This top cover closes a small camera drone's body between four ducts. Datum: the drone's middle at floor level; x left, y aft, z up, in mm.

- Frame: seam at z 24; 1.3 pegs at (±19.5, 0) to z 26.2; 1.4 screws from below at (±16.5, ±40.9) to z 26.8.
- Ducts: radius 22.2 about (±38, ±27). Ring covers, crest z 28.2, adjoin at x ±24.5 and near (±20, ±44).
- Camera: 17.6 wide, tilting about y −46, z 33. Its 3 mm trunnions reach x ±11.6 in open-topped posts and must stay there. The posts span x ±9.75 to ±11.35 and y −49 to −43, up to z 34.2; a foam washer, 6 across, sits on each trunnion between camera and post.
- Ribbon pad at (−2.5, −22): hold down at z 42.2.
- Power button: 10 × 14.4 at y 27.9, top z 38.3, falling 10.5° aft; its flange, 1 wider all round, tops out at z 33.2. Its switch clicks at 3.5 N. A flat hand mustn't press it.
- A barometer inside needs outside air.
- Load: 30 N from a hand.
- 200,000 a year.

The cover must be light and survive being grabbed, so it is injection moulded in PP with 0.8 mm walls. The mould needs no slides: only the cheeks' shallow grooves must strip.

The camera's slot is 18.3 mm wide at the seam, which leaves 0.35 mm a side. A lip about 1.75 mm thick bridges the cheeks at the slot's rear edge, where a hand would otherwise bear on a thin free edge. A rib in each cheek ends 0.1 mm above a trunnion and so closes the open post. Another rib presses the ribbon's pad.

Over the button lies a 0.8 mm hood with a 9 mm hole. An open rim would keep off a hard flat thing but not a palm, whose flesh sinks in: 3.5 N on the button's 127 mm² is 0.028 MPa, which a hand's 30 N reaches when it bears on less than about 1,100 mm². A palm over the button finds only about 18 × 56 mm of deck, or 1,000 mm², so an open button would get 30 × 127 / 1,000 = 3.8 N and click. Through the hole's 64 mm² it gets 30 × 64 / 1,000 = 1.9 N. Flesh doesn't bear quite evenly, so the first mouldings are to be tried with a palm at 30 N. The hole flares to 10 mm at its mouth, 1.3 mm over the button, and a thumb's tip of 10 mm radius dips that far into it. The collar inside ends at z 33.6, 0.4 mm above the flange, and the hood clears the button by 0.5 mm: the button cannot fall out, yet is never held down. Two slots of 3 × 0.7 mm through the deck let the barometer breathe. The wings continue the ducts' bell mouths and blend into the flanks.

CAD program (CadQuery, mm):

```python
"""Canopy."""

import math
import cadquery as cq

THIN = 0.8  # PP mouldings
DRAFT, SHUT_OFF = 1, 3  # degrees: of walls, and of edges along which the halves of a mould shut on each other
PLAY, RUN = 0.1, 0.15  # a side: of what is only located, and of what slides or turns
PILOT = 1.1
BOSS = 3.0
PEG = 1.3
ROTOR_X, ROTOR_Y = 38, 27
THROAT = 22.2  # radius of the duct
BELL = 4.5  # width of the bell mouth
SEAM = 24  # between the frame and the covers
LIP = 24.3  # foot of the bell mouth
CREST = 28.2
RING_ROUND = 1.4  # outer shoulder
DIFFUSER_END = 136  # angles round a ring run from outward toward its own end of the drone
DIFFUSER_ROOT = 24.5  # where a diffuser meets the canopy's wing
STUB_SCREW = 147
RING_PITCH = 25.6  # radius of screws and pegs
WING_PEG = 19.5
STUB = [(10, 42.7), (19, 46.75)]  # the web that runs from a ring's end to the body
PEG_HOLE_TOP = 26.8
PILOT_TOP = 27.3
PILOT_POINT = 0.6
DECK = [(-58.2, 18, 1), (-58, 26, 1), (-57.6, 34, 1), (-56.8, 39, 1), (-54.8, 42.6, 1), (-51, 44.4, 0.9), (-45, 45, 0.7), (-36, 45.1, 0.5), (-24, 45, 0.2), (-12, 44.1, 0),
        (0, 42.2, 0), (16, 39.3, 0), (34, 35.8, 0), (52, 31.2, 0)]  # y and z along the middle, and the share of the nose's sweep
CROWN, NOSE_SWEEP = 0.013, 0.04  # the deck falls, and the nose draws back, by these times x squared
FLANK = [(-60, 12.2, 11.7), (-47, 13.8, 11.9), (-38, 15.0, 11.7), (-27, 15.6, 11.0), (-12, 16.5, 9.8), (0, 16.3, 8.6),
         (16, 14.8, 6.9), (34, 12.6, 5.1), (51, 10.7, 3.4)]  # y, and half the width at the seam and at FLANK_TOP
FLANK_TOP = 46
HAUNCH = [(-1, 18.8, 27.2, 20.5), (6, 18.0, 30.2, 20.5), (14, 15.9, 31.9, 18.6), (23, 13.6, 32.7, 16.0), (32, 11.7, 33.2, 15.0),
          (41, 10.2, 32.6, 16.2), (50, 9.2, 30.3, 18.0)]  # y, the ledge's edge in x and z, half the width at the seam
TAIL = [(26, 36.5), (7.7, 47.8)]  # the rear corner's chamfer in plan
TAIL_LEAN = 8
BEVEL = [10.6, 10.6, 10.6, 10.6, 10.6, 10.7, 10.8, 11.1, 11.6, 11.9]  # a band along each cheek: the x at which it leaves the deck, row by row
BEVEL_FALL, BEVEL_SWEEP = 1.2, 1.1
CHIN = [(-48.8, SEAM), (-52.8, 25.2), (-53.7, 26.2), (-54.7, 31.5)]  # the cheeks tuck in under their tips
SLOT, SLOT_END, SLOT_LIP = 9.15, -36.7, 42.4  # the camera's slot: half its width, its rear edge, and the foot of the lip there
LIP_THICK, ARCH_ROUND = 1.9, 3  # the lip bears a hand on the deck, and runs into the cheeks by this radius
GROOVE_Y, GROOVE_END, GROOVE, GROOVE_DEEP = -12, 31.5, 0.35, 0.2
CREASE_Y, CREASE_TOP, CHEEK_SEAM = -44.9, 31.5, [(-46.8, 30.5), (-49.5, 29), (-57, 29)]  # grooves in each cheek: up from the ring's stub, and from there to the tip
TICK_X, TICK_Y, TICK = 4.1, -14, (0.7, 3)
BUTTON_Y, BUTTON, BUTTON_ROUND = 27.9, (10, 14.4), 4.4
BUTTON_TOP, BUTTON_LEAN = 38.3, -10.5
BUTTON_GAP, BUTTON_HOLE = 0.5, 9  # a hood lies this far over the button, more than the button can rise; its hole lets in a thumb's tip, but too little of a palm to press the switch
COLLAR = 33.6
TRAY_RIB = 0.9
TILT_Y = -46
TILT_Z = 33
TRUNNION, TRUNNION_END = 3, 11.6
SEAT = TRUNNION / 2 + PLAY  # the posts are the bearings, and a rib in each cheek closes them
WASHER = (6, 1.5)  # a foam washer on each trunnion is squeezed by 30 % against its post; its drag of about 2 mN m holds the pod still in the play
CHEEK_NOTCH = WASHER[0] / 2 + 2 * RUN
MODULE = 0.5
SECTOR_TEETH = 44
PINION_TEETH = 26
MESH_ANGLE = 10
CENTRES = MODULE * (SECTOR_TEETH + PINION_TEETH) / 2
SERVO_Z = TILT_Z + CENTRES * math.sin(math.radians(MESH_ANGLE))
SERVO_WIDE = 8.2
SERVO_TOP = SERVO_Z + SERVO_WIDE / 2
PAD, PAD_SQUEEZED, RIBBON_PAD_AT = (7, 4, 3), 2.1, (-2.5, -22)  # foam over the camera's ribbon, which lies on the servo that tilts the camera
ROTORS = [(sx, sy) for sy in (-1, 1) for sx in (1, -1)]  # front left, front right, rear left, rear right


def level(z):
    return cq.Workplane("XY", origin=(0, 0, z))


def across(y):
    """The upright plane at y; its normal points to the nose."""
    return cq.Workplane("XZ", origin=(0, y, 0))


def on_ring(sx, sy, radius, angle):
    """A place in plan about the rotor on side sx and end sy."""
    return (sx * (ROTOR_X + radius * math.cos(math.radians(angle))), sy * (ROTOR_Y + radius * math.sin(math.radians(angle))))


def ring_places(angle):
    return [on_ring(sx, sy, RING_PITCH, angle) for sx, sy in ROTORS]


def both_sides(points):
    """An outline from its left half."""
    return [*points, *[(-x, y) for x, y in reversed(points)]]


def round_top(points, radius):
    """A sketch from its left half, with its upper corners rounded."""
    outline = both_sides(points)
    return cq.Sketch().polygon([*outline, outline[0]]).vertices(">Y").fillet(radius)


def loft(wires, ruled=False):
    return cq.Workplane(obj=cq.Solid.makeLoft(wires, ruled))


def flare(x, y, z, wide, deep, height, angle):
    """A block about x and y that stands on z and widens upward."""
    more = 2 * height * math.tan(math.radians(angle))
    return (
        cq.Workplane("XY", origin=(x, y, z))
        .rect(wide, deep)
        .workplane(offset=height)
        .rect(wide + more, deep + more)
        .loft(ruled=True)
    )


def boss(d, root, tip, draft=DRAFT):
    """A round post along z, d across at its tip."""
    wide = d / 2 + abs(tip - root) * math.tan(math.radians(draft))
    return cq.Solid.makeCone(wide, d / 2, abs(tip - root), cq.Vector(0, 0, root), cq.Vector(0, 0, tip - root))


def bore(d, mouth, end, lead=0.25, point=0):
    """A hole along z with a lead-in at its mouth. Its end may taper over the length point."""
    way = math.copysign(1, end - mouth)
    outline = [(0, mouth), (d / 2 + lead, mouth), (d / 2, mouth + way * lead), (d / 2, end - way * point), *[(d / 4, end)] * bool(point), (0, end)]
    return cq.Workplane("XZ").polyline(outline).close().revolve(360, (0, 0, 0), (0, 1, 0)).val()


def at_places(places, shape):
    """Copies of a shape at places in plan."""
    return cq.Workplane("XY").pushPoints(places).eachpoint(lambda place: shape.moved(place))


def wing_height(x, y, inset):
    """The bell mouths, and the blend that sweeps from their crests up the flanks."""
    middle = math.exp(-(y / 15) ** 2)
    out = x - (13.7 - (y + 15) ** 2 / 1200)
    blend = (3.2 + 5.8 * middle) / (1 + math.exp((out + 0.3 * inset) / (1.2 + middle)))
    radius = math.hypot(x - ROTOR_X, abs(y) - ROTOR_Y) - 0.65 * inset
    return LIP - inset + (CREST - LIP + blend) * (1 - max(1 - (radius - THROAT) / BELL, 0) ** 2)


def deck_body(inset):
    """All that lies under the crowned deck and behind the nose."""
    wires = []
    for x in (-22, 0, 22):
        line = [(y + share * (NOSE_SWEEP * x * x + 1.3 * inset), z - CROWN * x * x - 1.02 * inset) for y, z, share in DECK]
        wires.append(cq.Workplane("YZ", origin=(x, 0, 0)).spline(line).lineTo(line[-1][0], line[0][1]).close().val())
    return loft(wires)


def bevel_body(inset):
    """What the band along the left cheek takes off."""
    wires = []
    for x in (SLOT - 1, FLANK[1][1] + 1):
        line = [(y + share * (NOSE_SWEEP * edge ** 2 + BEVEL_SWEEP * (x - edge + 1.35 * inset)), z - CROWN * edge ** 2 - BEVEL_FALL * (x - edge + 1.35 * inset))
                for (y, z, share), edge in zip(DECK, BEVEL)]
        wires.append(
            cq.Workplane("YZ", origin=(x, 0, 0))
            .spline(line)
            .lineTo(line[-1][0], 60)
            .lineTo(-70, 60)
            .lineTo(-70, line[0][1])
            .close()
            .val()
        )
    return loft(wires, ruled=True)


def haunch_section(y, x, z, foot, inset):
    """The haunches' outline at y, with its upper corners rounded."""
    outline = both_sides([(foot + 0.3 - 1.15 * inset, SEAM - 1), (x - 0.75 * inset, z - inset)])
    face = cq.Face.makeFromWires(cq.Wire.makePolygon([cq.Vector(*p) for p in outline], close=True)).clean()
    corners = [v for v in face.Vertices() if v.Center().y > SEAM]
    return face.fillet2D(1.1 - 0.6 * inset, corners).clean().moved(across(y).plane.location).outerWire()


def hull_body(inset):
    """The canopy's middle: flanks and haunches under the deck. With inset, the room inside it."""
    wires = []
    for z in (SEAM - 2, FLANK_TOP):
        side = [(foot + (top - foot) * (z - SEAM) / (FLANK_TOP - SEAM) - 1.05 * inset, y) for y, foot, top in FLANK]
        other = [(-x, y) for x, y in reversed(side)]
        wires.append(level(z).spline(side).lineTo(*other[0]).spline(other[1:], includeCurrent=True).close().val())
    bevel = bevel_body(inset)
    hull = loft(wires, ruled=True).intersect(deck_body(inset)).cut(bevel).cut(bevel.mirror("YZ"))
    hull = hull.union(loft([haunch_section(*row, inset) for row in HAUNCH]))

    tail = level(SEAM - inset / 2).polyline(both_sides([(TAIL[0][0], -70), *TAIL])).close()
    if inset:
        tail = tail.offset2D(-0.95 * inset, "intersection")
    return hull.intersect(tail.extrude(FLANK_TOP - SEAM, taper=TAIL_LEAN))


def wing_body(inset):
    """The left wing: the inner arcs of two bell mouths, blended into the flank."""
    wires = []
    for y in [1.6 * k for k in range(-32, 33)]:
        line = [(x, wing_height(x, y, inset)) for x in [9.5 + 0.8 * k for k in range(21)]]
        wires.append(
            across(y)
            .spline(line, parameters=list(range(len(line))))
            .lineTo(line[-1][0], -30)
            .lineTo(line[0][0], -30)
            .close()
            .val()
        )

    (x0, y0), (x1, y1) = STUB
    root, edge = 10.4, DIFFUSER_ROOT - inset
    root_y, edge_y = [y0 - 1.1 * inset + (x - x0) * (y1 - y0) / (x1 - x0) for x in (root, edge)]
    diffusers = [
        cq.Location((ROTOR_X, sy * ROTOR_Y, 0), (0, 0, 1), sy * DIFFUSER_END) * cq.Location((THROAT + 5, sy * (inset - 10), 0))
        for sy in (1, -1)
    ]
    plan = (
        cq.Sketch()
        .polygon([(root, -root_y), (edge, -edge_y), (edge, edge_y), (root, root_y), (root, -root_y)])
        .push(diffusers)
        .rect(20, 20, mode="s")
        .reset()
        .push([(ROTOR_X, ROTOR_Y), (ROTOR_X, -ROTOR_Y)])
        .circle(THROAT + PLAY, mode="s")
        .reset()
    )
    wing = loft(wires).intersect(level(SEAM - inset / 2).placeSketch(plan).extrude(FLANK_TOP - SEAM, taper=0.6))

    ends = [e for e in wing.edges("%BSPLINE").vals() if STUB[0][0] + 2 < e.Center().x < STUB[1][0] - 3]
    ends.sort(key=lambda e: e.Center().y)
    return wing.newObject([ends[0], ends[-1]]).fillet(RING_ROUND - 0.9 * inset)


def slot_body(more):
    """The camera's slot between the cheeks, with its draft. Under the lip its rear leans more."""
    sections = []
    for z in (SEAM - 1, FLANK_TOP + 1):
        wider = more + (z - SEAM) * math.tan(math.radians(0.6))
        plan = round_top([(SLOT + wider, SLOT_END - 30), (SLOT + wider, SLOT_END + wider)], 0.6 + wider)
        sections.append(plan.moved(cq.Location((0, 0, z))))
    behind = (
        cq.Workplane("XY", origin=(0, SLOT_END + more + RUN, SLOT_LIP))
        .transformed(rotate=(90 - SHUT_OFF, 0, 0))
        .rect(60, 60)
        .extrude(-10)
    )
    return cq.Workplane("XY").placeSketch(*sections).loft(ruled=True).cut(behind)


def notch_body():
    """The cheeks' inner walls clear the posts and washers."""
    lean, drop = math.radians(SHUT_OFF), TILT_Z - SEAM + 1
    foot = CHEEK_NOTCH / math.cos(lean) + drop * math.tan(lean)
    x, y = CHEEK_NOTCH * math.cos(lean), CHEEK_NOTCH * math.sin(lean)
    return (
        cq.Workplane("YZ", origin=(0, TILT_Y, TILT_Z))
        .moveTo(foot, -drop)
        .lineTo(x, y)
        .threePointArc((0, CHEEK_NOTCH), (-x, y))
        .lineTo(-foot, -drop)
        .close()
        .extrude(SLOT + THIN + 0.5, both=True)
    )


def chin_body():
    """What lies under the cheeks' tips."""
    return (
        cq.Workplane("YZ")
        .polyline([*CHIN, (DECK[0][0], CHIN[-1][1]), (DECK[0][0] - 1, SEAM - 1), (CHIN[0][0], SEAM - 1)])
        .close()
        .extrude(FLANK[1][1] + 2, both=True)
    )


def button_face(drop):
    """The plane of the button's top, which leans with the deck."""
    return cq.Workplane("XY", origin=(0, BUTTON_Y, BUTTON_TOP - drop)).transformed(rotate=(BUTTON_LEAN, 0, 0))


def button_plan(more, z):
    """The button's outline at z, larger by more."""
    return (
        cq.Sketch()
        .rect(BUTTON[0] + 2 * more, BUTTON[1] + 2 * more)
        .vertices()
        .fillet(BUTTON_ROUND + more)
        .moved(cq.Location((0, BUTTON_Y, z)))
    )


def button_body(more, bottom, drop, angle=DRAFT):
    """The button's outline, larger by more, from a level up to its leaning top."""
    sections = [button_plan(more + (BUTTON_TOP - z) * math.tan(math.radians(angle)), z) for z in (bottom, FLANK_TOP)]
    plug = cq.Workplane("XY").placeSketch(*sections).loft(ruled=True)
    return plug.cut(button_face(drop).rect(50, 50).extrude(20))


def make_canopy():
    wing = wing_body(THIN)
    room = hull_body(THIN).union(wing).union(wing.mirror("YZ"))
    # the cheeks' inner walls and the lip between them
    lip = flare(0, SLOT_END, SLOT_LIP - ARCH_ROUND - 0.5, 2 * (SLOT + THIN - PLAY), 2 * LIP_THICK, FLANK_TOP + ARCH_ROUND - SLOT_LIP, 0.6)
    arch = across(SLOT_END).placeSketch(round_top([(SLOT - RUN, SEAM - 2), (SLOT - RUN, SLOT_LIP)], ARCH_ROUND)).extrude(3, both=True)
    room = room.cut(slot_body(THIN).union(lip).cut(arch))
    room = room.cut(at_places(ring_places(STUB_SCREW) + [(WING_PEG, 0), (-WING_PEG, 0)], boss(BOSS + 0.2, 34, SEAM - 1)))
    room = room.cut(flare(*RIBBON_PAD_AT, SERVO_TOP + PAD_SQUEEZED, PAD[0] - 1, TRAY_RIB, 5, DRAFT))  # a rib that presses the ribbon's pad
    for x, y in both_sides([(TRUNNION_END, TILT_Y)]):  # keepers over the trunnions
        room = room.cut(flare(x, y, TILT_Z + SEAT, 4, TRAY_RIB, FLANK_TOP - TILT_Z, 0.5))
    room = room.cut(button_body(1.25, COLLAR, -2, -DRAFT))  # the button's collar

    # the grooves in the cheeks, so shallow that they strip from the mould
    creases = (
        cq.Workplane("YZ")
        .polyline([(CREASE_Y, SEAM), (CREASE_Y + GROOVE / 2, CREASE_TOP), (CREASE_Y - GROOVE / 2, CREASE_TOP), (CREASE_Y - GROOVE, SEAM)])
        .close()
        .polyline([*[(y, z + GROOVE / 2) for y, z in CHEEK_SEAM], *[(y, z - GROOVE / 2) for y, z in reversed(CHEEK_SEAM)]])
        .close()
        .extrude(20, both=True)
        .cut(hull_body(GROOVE_DEEP / 2))
    )
    wing = wing_body(0)
    canopy = hull_body(0).cut(creases).union(wing).union(wing.mirror("YZ"))
    # the groove across the deck
    groove = (
        cq.Workplane("XY", origin=(0, GROOVE_Y, GROOVE_END))
        .box(40, GROOVE, FLANK_TOP - GROOVE_END, centered=(True, True, False))
        .cut(hull_body(GROOVE_DEEP))
    )
    canopy = canopy.cut(groove).cut(slot_body(0)).cut(chin_body()).cut(room)

    # with the hood over the button
    rim = (
        button_body(1.05, COLLAR, -BUTTON_GAP - THIN, 3)
        .cut(button_face(2).rect(50, 50).extrude(-20))
        .faces(">Z")
        .edges()
        .fillet(0.4)
    )
    canopy = canopy.union(rim).cut(button_body(RUN, COLLAR - 1, -BUTTON_GAP))
    hole = boss(BUTTON_HOLE, 2, -0.05, 30).moved(button_face(-BUTTON_GAP).plane.location)
    canopy = canopy.cut(cq.Workplane(obj=hole))  # the hood's hole flares toward the thumb
    canopy = canopy.cut(cq.Workplane("XY").placeSketch(button_plan(RUN + 0.55, COLLAR)).extrude(0.8, taper=40))  # the collar's lead-in
    # two ticks, which vent the barometer
    canopy = canopy.cut(level(SLOT_LIP).pushPoints([(TICK_X, TICK_Y), (-TICK_X, TICK_Y)]).slot2D(TICK[1], TICK[0], 90).extrude(4))
    canopy = canopy.cut(notch_body())
    canopy = canopy.cut(at_places(ring_places(STUB_SCREW), bore(PILOT, SEAM, PILOT_TOP, point=PILOT_POINT)))
    return canopy.cut(at_places([(WING_PEG, 0), (-WING_PEG, 0)], bore(PEG + PLAY, SEAM, PEG_HOLE_TOP)))


result = make_canopy()
```
